In a canned pump motor the rotor spins in vacuum inside a thin tube of nickel alloy 625, 71.8 mm outside with a 0.4 mm wall, while the winding outside stands in air. This part shuts the tube's far end, leak-tight for the life of the pump, against 1 bar from outside. Measured from the tube's rim, the rotor's end ring turns 4 mm inside, and nothing may touch it; 1,500 motors are built a year.

A flat disc is enough at this size. It is 71 mm across, the tube's bore, so it sits flush inside the rim and both edges melt together in one laser weld. 316L welds well to alloy 625 and stays tight.

Thickness comes from the air load. Taken as freely supported at its rim, a 1.5 mm disc sees 1.24 x 0.1 MPa x (35.5 / 1.5)² = 69 MPa and bows in by about 0.2 mm. At 1 mm the stress would be 156 MPa, close to the steel's 170 MPa proof stress. A domed end would be lighter but needs a tool.

The disc takes up 1.5 mm of the 4 mm before the rotor, and the bow a little more, so about 2.3 mm stays free. The blank is laser-cut from sheet 1 mm oversize, and its rim is then turned to slide into the tube with at most 0.04 mm of play, a tenth of the tube's wall. As cut, the edge is good only to about 0.1 mm: the disc would jam, or leave a gap that the laser weld can't close. It isn't tumbled, since that would round the edge that has to melt.

The part in CadQuery (millimetres):

```python
"""Can end."""

import cadquery as cq

CAN_D = 71.8
CAN_WALL = 0.4
CAN_END_T = 1.5

d = CAN_D - 2 * CAN_WALL
length = CAN_END_T

result = cq.Workplane("XY").circle(d / 2).extrude(length)
```
